The outer skin of an artificial left hand has to look like a small adult's hand and keep sweat, rain and kitchen splashes out of the mechanism. Beneath it is a soft hand with a palm about 70 mm wide and finger and thumb pads that meet when shut. Its wrist end is a rigid rim of 47.4 mm diameter, from 4 to 6.5 mm ahead of the wrist's face, which turns and must not be touched. A clear band of 49.6 mm bore goes over the cuff there.

Fingers and thumb open 39 degrees each, some 300 times a day, and the skin may add about 25 N to the cord's pull. A 6 mm metal ferrule comes out of the palm side, about 17 mm ahead of the wrist's face and slanted 28 degrees to the arm. It ends there, cut square, and a 4 mm cable housing runs on from it. The workshop must be able to change the skin by hand; allow 200 a year for new arms.

Stretch, splashes and a lifelike surface all point to silicone. The wall is 1.3 mm: thicker would resist the cord more, thinner would tear sooner when the 70 mm palm is pushed through the cuff. The share of the pull is estimated at 25 N and must be tested.

It is moulded over a hand-shaped core in the closed position, so it is relaxed when the hand rests, and peeled off the core. Between the fingers the inner face is drawn back toward the wrist, because there an even offset would leave the wall thin just where the fingers spread.

The cuff is 50 mm outside and fits the 47.4 mm rim. The band's bore is 0.4 mm smaller than the cuff, so it presses the skin onto the rim. A rolled edge of 1 mm radius stops tears from starting, and ends 1.5 mm ahead of the wrist's face. The ferrule's hole is 5.6 mm, so the silicone grips the 6 mm metal all round. That takes a ferrule with a 12 mm head, which is asked of the designer of ferrule and housing. With a 7 mm head the slanted ferrule stops nearly 3 mm short of the skin on the wrist's side, and the hole leaves a gap of up to 0.8 mm round the 4 mm housing, where splashes get in. The longer head ends 13 mm ahead of the wrist's face instead of 17, so the housing's first bend has to start from there.

The model, in CadQuery:

```python
"""Glove. The numbers below are in the arm's frame: x runs from the wrist's face to the fingertips, y to the back of the hand, z to the thumb side.

The finished glove lies square to the plane of the pinch, along which thumb and fingers bend apart. Its origin is on the knuckles' axis,
67 ahead of the wrist's face and 10 toward the back of the hand, and its x points 40 degrees from the arm toward the palm.
"""

import math
import cadquery as cq

SOFT_SQUEEZE = 0.2  # of silicone, by what clamps it or passes through it
SPINDLE = (35, 2)
KNUCKLE = (67, 10)
CORD_R = 15
CORD_Z = -6.5
CORD_HEADING = 28  # degrees to the arm, for the cord's straight run and the ferrule on it
GUIDE_MOUTH = 21
GUIDE_TIP = 13.5
FERRULE_D = 6
FERRULE_L = 12  # the head: slanted, it needs this to pass through the skin on the wrist's side too
CUFF_R, CUFF_X = 25, (2.5, 8, 14)
PALM = [(24, 0, 27, -27.5, -27.5, -27.5, 27.5, 2.2), (38.5, 1, 28, -30.5, -28, -30, 31.5, 2.6), (54, 5, 29.5, -33.5, -28, -33.5, 35, 2.9), (69, 12.5, 28.5, -35.5, -17, -35, 36, 3.3)]
RAILS = [30, 52, 66, 86, 99, 120, 134, 160, 194, 216, 230, 249, 260, 268, 277, 286, 295, 305, 318, 336, 354, 10]  # round the palm, from the thumb side
INDEX = [(82, 7, 27, 13, 8.5), (95, 2.5, 27.5, 8, 8), (103, -0.5, 27, 8, 7.5), (111, -6, 26, 6, 7), (115, -19.5, 25, 6, 6.5), (114.5, -29.5, 24, 6, 6.5), (117.5, -37.5, 23.5, 3.5, 5)]
MIDDLE = [(87.5, 8, 9.5, 12.5, 8), (97, 4, 9.5, 9.5, 8), (107.5, 1.5, 9.5, 7.5, 7.5), (114, -5, 9.5, 7, 7.5), (115.5, -18, 9.5, 6.5, 7), (118.5, -29, 10, 6.5, 7), (117, -38.5, 10.5, 4.5, 5)]
RING = [(86.5, 8.5, -8, 12, 7.5), (97, 6.5, -7.5, 8.5, 7.5), (107, 4.5, -7.5, 7, 7), (113.5, 0.5, -7.5, 6.5, 7), (121, -10.5, -7.5, 6.5, 6.5), (123, -18, -7.5, 6, 6.5), (124, -26.5, -7.5, 4.5, 5)]
LITTLE = [(84, 9.5, -24.5, 10, 7.5), (91, 7.5, -24, 7.5, 7), (99, 4.5, -23.5, 7, 7), (106, 1, -23.5, 6.5, 6.5), (109.5, -5, -23.5, 6.5, 6.5), (112, -9, -23.5, 6, 6), (116, -15, -23.5, 4.5, 4.5)]
THUMB = [(73, -30, 17.5, 9.5, 13.5), (82.5, -34, 18, 7.5, 10.5), (95, -37.5, 19, 8, 10), (102.5, -38, 19.5, 9.5, 9.5), (111.5, -42, 20, 6, 8.5), (115, -42.5, 20, 4.5, 5.5)]
THUMB_WEB = [(68, -9, 33.5), (65, -8.5, 22.5), (71.5, -12, 13.5), (74.5, -14, 2)]
GLOVE_WALL = 1.3
BEAD_R = 1
BEAD_D = 49.6
CLEFT_FILL = 1.6  # between the fingers the skins' inner faces are drawn back toward the wrist, so that the glove keeps its wall
PINCH_ANGLE = -40


def polar(centre, radius, angle):
    return centre[0] + radius * math.cos(math.radians(angle)), centre[1] + radius * math.sin(math.radians(angle))


def heading(a, b):
    return math.degrees(math.atan2(b[1] - a[1], b[0] - a[0]))


def on_cord(back):
    """A point of the cord's straight run, so far back from where it meets the pulley."""
    return cq.Vector(*polar(polar(SPINDLE, CORD_R, CORD_HEADING - 90), -back, CORD_HEADING), CORD_Z)


def along_cord(back):
    """A plane across the cord's straight run, with z outward."""
    return cq.Plane(on_cord(back), xDir=(0, 0, 1), normal=on_cord(1) - on_cord(0))


def across(x):
    """A plane across the arm at x. Its z runs along the arm, and its x to the thumb side."""
    return cq.Plane((x, 0, 0), xDir=(0, 0, 1), normal=(1, 0, 0))


PINCH = cq.Location(cq.Vector(*KNUCKLE, 0), cq.Vector(0, 0, 1), PINCH_ANGLE)


def palm_section(row, share):
    """Points round the palm. With share they crowd from even steps toward the rails that lead into the digits."""
    x, lag, back, ball, heel, low, high, n = row
    points = []
    for k, rail in enumerate(RAILS):
        even = RAILS[0] + 360 * k / len(RAILS)
        c, s = polar((0, 0), 1, even + share * ((rail - even + 180) % 360 - 180))
        c, s = (v / (abs(c) ** n + abs(s) ** n) ** (1 / n) for v in (c, s))
        t = min(max((c + 0.55) / 0.9, 0), 1)
        thumbward = t * t * (3 - 2 * t)
        front = heel + (ball - heel) * thumbward
        points.append(cq.Vector(x - lag * thumbward * (1 - s) / 2, (back + front + s * (back - front)) / 2, (high + low + c * (high - low)) / 2))
    return points


def digit_planes(rows):
    """A plane across the digit at each row: x toward a finger's back or the thumb's pad, y along the knuckle's axis."""
    angles = [heading(rows[max(k - 1, 0)], rows[min(k + 1, len(rows) - 1)]) for k in range(len(rows))]
    return [cq.Plane(row[:3], xDir=(*polar((0, 0), 1, a + 90), 0), normal=(*polar((0, 0), 1, a), 0)) for row, a in zip(rows, angles)]


def hand_net():
    """Control points, the four-sided meshes between them, and the meshes of the clefts."""
    points, meshes, clefts = [], [], []

    def ring(section):
        points.extend(section)
        return list(range(len(points) - len(section), len(points)))

    def strip(a, b):
        meshes.extend((a[k], b[k], b[k + 1], a[k + 1]) for k in range(len(a) - 1))

    def tube(rings):
        for a, b in zip(rings, rings[1:]):
            strip(a + a[:1], b + b[:1])

    def digit(rows, sides, swell):
        spots = [polar((0, 0), swell, 90 - 360 * (k + 0.5) / sides) for k in range(sides)]
        rings = [ring([plane.toWorldCoords((u * row[3], v * row[4])) for u, v in spots]) for row, plane in zip(rows, digit_planes(rows))]
        tube(rings)
        strip(rings[-1][:sides // 2], rings[-1][:sides // 2 - 1:-1])
        return rings[0]

    r = CUFF_R * 3 / (2 + math.cos(2 * math.pi / len(RAILS)))
    palm = [ring(palm_section((x, 0, r, -r, -r, -r, r, 2), 0)) for x in CUFF_X]
    palm += [ring(palm_section(row, (k + 1) / len(PALM))) for k, row in enumerate(PALM)]
    fingers = [digit(rows, 4, 1.5) for rows in (INDEX, MIDDLE, RING, LITTLE)]
    thumb, web = digit(THUMB, 8, 1.11), ring([cq.Vector(*p) for p in THUMB_WEB])
    backs, pads = [v for f in fingers for v in f[:2]], [v for f in fingers for v in f[:1:-1]]
    for k in (1, 3, 5):  # the clefts between the fingers
        strip(backs[k:k + 2], pads[k:k + 2])
        clefts.append(meshes[-1])
    strip(pads[:4], web)
    strip(web, thumb[:4])
    tube(palm + [backs + pads[:2:-1] + [web[3]] + thumb[3:] + [thumb[0], web[0], pads[0]]])
    return points, meshes, clefts


def smoothed(points, fill=0):
    """The Bezier net of each mesh, and the skin's point and outward normal at each control point. fill deepens the clefts."""
    _, meshes, clefts = hand_net()
    count = [sum(v in mesh for mesh in meshes) for v in range(len(points))]
    corners = [mesh[k:] + mesh[:k] for mesh in meshes for k in range(4)]
    inner = {(v, a): (points[v] * n + (points[a] + points[b]) * 2 + points[o]) / (n + 5) for v, a, o, b in corners for n in [4 if count[v] == 2 else count[v]]}
    for cleft in clefts:
        for side in zip(cleft, cleft[1:] + cleft[:1]):
            inner[side] = inner[side] - cq.Vector(fill, 0, 0)
    edge, fans, normals = {}, [[] for _ in points], [cq.Vector() for _ in points]
    for v, a, _, b in corners:
        for w in (a, b):
            if (v, w) not in inner or (w, v) not in inner:  # on the cuff's open edge
                edge[v, w] = (points[v] * 2 + points[w]) / 3
                fans[v].append(edge[v, w])
        if (v, b) in inner:
            edge[v, b] = (inner[v, a] + inner[v, b]) / 2
            fans[v] += [edge[v, b]] * (count[v] > 2)
    skin = [sum(fan, cq.Vector()) / len(fan) for fan in fans]
    for v, a, _, b in corners:
        normals[v] = normals[v] + (edge[v, a] - skin[v]).cross(edge[v, b] - skin[v])
    nets = [[[skin[a], edge[a, d], edge[d, a], skin[d]], [edge[a, b], inner[a, b], inner[d, a], edge[d, c]],
             [edge[b, a], inner[b, c], inner[c, d], edge[c, d]], [skin[b], edge[b, c], edge[c, b], skin[c]]] for a, b, c, d in meshes]
    return nets, skin, [n.normalized() for n in normals]


def skin_patch(net):
    """The bicubic face of a Bezier net: a ruled face between two of its borders, bent to the net's poles."""
    ruled = cq.Face.makeRuledSurface(cq.Edge.makeBezier(net[0]), cq.Edge.makeBezier(net[-1]))
    surface = ruled._geomAdaptor()
    surface.IncreaseDegree(3, 3)
    for i, row in enumerate(net, 1):
        for j, pole in enumerate(row, 1):
            surface.SetPole(i, j, pole.toPnt())
    return ruled.trim(0.0, 1.0, 0.0, 1.0)


def hand_skin(depth=0):
    """The faces of the hand's skin and the wire of its open cuff, drawn in by depth."""
    points = hand_net()[0]
    _, skin, normals = smoothed(points)
    if depth:
        goal = [p - n * depth for p, n in zip(skin, normals)]
        for _ in range(6):
            points = [p + want - got for p, want, got in zip(points, goal, skin)]
            skin = smoothed(points)[1]
    nets = smoothed(points, CLEFT_FILL if depth else 0)[0]
    cuff = cq.Wire.assembleEdges([cq.Edge.makeBezier(net[0]) for net in nets if max(p.x for p in net[0]) < CUFF_X[0] + 0.01])
    return [skin_patch(net) for net in nets], cuff


def housing_hole():
    """What forms the slanted hole for the housing's ferrule in the glove and the inner hand."""
    return cq.Workplane(along_cord(GUIDE_TIP)).circle(FERRULE_D / 2 - SOFT_SQUEEZE).extrude(GUIDE_MOUTH + 2 * FERRULE_L - GUIDE_TIP)


def glove_wall():
    """The glove's outer and inner skins, joined by a flat rim at the cuff."""
    outside, outer_cuff = hand_skin()
    inside, inner_cuff = hand_skin(GLOVE_WALL)
    rim = cq.Face.makeFromWires(outer_cuff, [inner_cuff])
    return cq.Workplane(obj=cq.Solid.makeSolid(cq.Shell.makeShell([*outside, *inside, rim])))


bead = cq.Solid.makeTorus(BEAD_D / 2, BEAD_R).moved(across(CUFF_X[0]).location)  # the cuff's rolled edge
glove = glove_wall().union(cq.Workplane(obj=bead)).cut(housing_hole())

result = cq.Workplane(obj=glove.val().moved(PINCH.inverse))
```
